A hot, heavy grill pan is lifted by two handles that fold over it for storage. Design one of them; 40,000 are needed a year. Measure from the hinge axis, midway between two enamelled iron ears.

- Ears: inner faces at ±31.3 mm, 10.3 mm thick, with through bores of 4.8 mm, countersunk to 7 mm inside.
- Open stop: two grooves of 2.5 mm radius, 8 mm outboard and ±25.5 mm from centre, hold the handle 10° above horizontal.
- Between them stands a lip, 45 mm wide at 5 mm from the axis and 39.8 mm at 11 mm. It must limit a squeeze.
- Folded, it crosses a rim 5.5 mm below the axis, up to 14 mm inboard, and rests on a surface 22 mm below the axis, which ends 250 mm inboard.
- Load: 33.5 N, acting 145 mm inboard of the axis, held by a gloved hand up to 150 mm outboard.
- Reach: at least 161 mm outboard.
- Fitted and removed by hand, without tools or loose pieces; washed often.

One length of wire can be grip, spring and hinge pins together, so nothing else has to be fitted. Wire of 4.5 mm turns in the 4.8 mm bores with 0.3 mm of play. At the far grip each leg bends under 33.5 x 295 / 2 = 4,940 N mm, or 550 MPa. Annealed stainless would yield, so the wire is hard 301 spring steel, bent in one plane on a CNC bender.

The tips span 82 mm in place and enter each ear by 9.7 mm. The wire is formed 8 mm wider, which keeps them sprung outward. The root bends have 4.5 mm of inside radius, one wire diameter, as hard wire needs.

From the ears the legs converge alongside the lip, about 2 mm clear of it, so a squeeze cannot draw the tips out of an open handle's ears. They then run nearly parallel, 32 to 28 mm apart on centres, and open into a loop of 18 mm radius on its centre line, whose outer edge lies 188 mm from the axis. The tips are chamfered to spare the enamel.

CAD program (CadQuery, mm):

```python
"""Handle."""

import math

import cadquery as cq

WIRE_D = 4.5
TIP = (41, 0)
ROOT, KNEE, NECK, CHEEK = (29, 0), (16, 30), (14, 149), (18, 157)
HANDLE_L, LOOP_R = 186, CHEEK[0]
ROOT_R, BEND_R = 1.5 * WIRE_D, 15
TIP_CHAMFER = 0.5


def bend(before, corner, after, radius):
    """Start, middle and end of the arc that rounds a corner."""
    c = cq.Vector(*corner)
    u = (cq.Vector(*before) - c).normalized()
    v = (cq.Vector(*after) - c).normalized()
    half = u.getAngle(v) / 2
    setback = radius / math.tan(half)
    middle = c + (u + v).normalized() * (radius / math.sin(half) - radius)
    return [(p.x, p.y) for p in (c + u * setback, middle, c + v * setback)]


def handle_line():
    """The wire's centre line from tip to tip; the tips lie on the X axis."""
    points = [TIP, ROOT, KNEE, NECK, CHEEK, (LOOP_R, HANDLE_L - LOOP_R)]
    radii = [ROOT_R, BEND_R, BEND_R, BEND_R]
    bends = [bend(*points[i : i + 3], r) for i, r in enumerate(radii)]

    line = cq.Workplane("XY").moveTo(*TIP)
    for start, middle, end in bends:
        line = line.lineTo(*start).threePointArc(middle, end)
    line = (
        line.lineTo(LOOP_R, HANDLE_L - LOOP_R)
        .threePointArc((0, HANDLE_L), (-LOOP_R, HANDLE_L - LOOP_R))
    )
    for start, middle, end in reversed(bends):
        line = line.lineTo(-end[0], end[1]).threePointArc(
            (-middle[0], middle[1]), (-start[0], start[1])
        )
    return line.lineTo(-TIP[0], TIP[1]).wire()


handle = (
    cq.Workplane("YZ", origin=(TIP[0], 0, 0))
    .circle(WIRE_D / 2)
    .sweep(handle_line())
    .faces("|X")
    .edges()
    .chamfer(TIP_CHAMFER)
)

result = handle
```
